- Pinches a 1.2 mm gear cable against the aluminium arm of a front derailleur.
- Datum: axis of the M5 cable bolt. The bolt's collar, 8 mm across, presses on this piece.
- The cable passes 3.4 mm above the axis, in a groove 0.4 mm deep.
- The arm's straight lower edge runs about 6.4 mm below the axis, and the arm is nearly 8 mm thick.
- The piece must not turn with the bolt as it is tightened to 5 N m, or it drags the cable out of its groove.
- It lifts with the bolt when a new cable is threaded.
- Cable pull: 150 N. Rain and salt.
- 30,000 a year.

To stop it turning, the washer carries a tab that folds under the arm's lower edge. The tab's inside face is 6.5 mm from the axis, so it slips on with about 0.1 mm to spare and meets the edge almost at once when the bolt turns.

The disc is 10 mm across and covers the cable at 3.4 mm from the axis. The hole is 5.3 mm, for an M5 bolt. The tab reaches 4.5 mm past the clamping face, so it still overlaps the arm when the washer is lifted a little for a new cable.

Steel DC01, 1.5 mm thick, is pierced, cut and bent in one progressive die, then nickel-plated against rust. The tab is 3 mm wide, twice the thickness, which lets it bend cleanly at 1 mm radius.

The model, in FreeCAD:

```python
"""Cable washer."""

import math

import FreeCAD as App
import Part
from FreeCAD import Vector

WASHER_D, WASHER_HOLE, TAB_W, TAB_OFF, TAB_L = 10, 5.3, 3, 6.5, 4.5  # the tab lies under the arm and keeps the washer from turning
SHEET, BEND_R = 1.5, 1


def tab_point(y, z):
    return Vector(-TAB_W / 2, y, z)


def bend(start, end, radius):
    offset = radius * math.sqrt(0.5)
    middle = tab_point(BEND_R - TAB_OFF - offset, SHEET + BEND_R - offset)
    return Part.Arc(start, middle, end).toShape()


p1 = tab_point(0, 0)
p2 = tab_point(BEND_R - TAB_OFF, 0)
p3 = tab_point(-TAB_OFF - SHEET, SHEET + BEND_R)
p4 = tab_point(-TAB_OFF - SHEET, SHEET + TAB_L)
p5 = tab_point(-TAB_OFF, SHEET + TAB_L)
p6 = tab_point(-TAB_OFF, SHEET + BEND_R)
p7 = tab_point(BEND_R - TAB_OFF, SHEET)
p8 = tab_point(0, SHEET)

profile = Part.Wire([
    Part.makeLine(p1, p2),
    bend(p2, p3, SHEET + BEND_R),
    Part.makeLine(p3, p4),
    Part.makeLine(p4, p5),
    Part.makeLine(p5, p6),
    bend(p6, p7, BEND_R),
    Part.makeLine(p7, p8),
    Part.makeLine(p8, p1),
])
tab = Part.Face(profile).extrude(Vector(TAB_W, 0, 0))

# round the two corners at the tip of the tab
tip_edges = [
    e for e in tab.Edges
    if e.BoundBox.ZMin > SHEET + TAB_L - 0.01 and e.BoundBox.XLength < 0.01
]
tab = tab.makeFillet(0.8, tip_edges)

washer = Part.makeCylinder(WASHER_D / 2, SHEET)
hole = Part.makeCylinder(WASHER_HOLE / 2, SHEET)

result = washer.fuse(tab).cut(hole).removeSplitter()
Part.show(result)
```
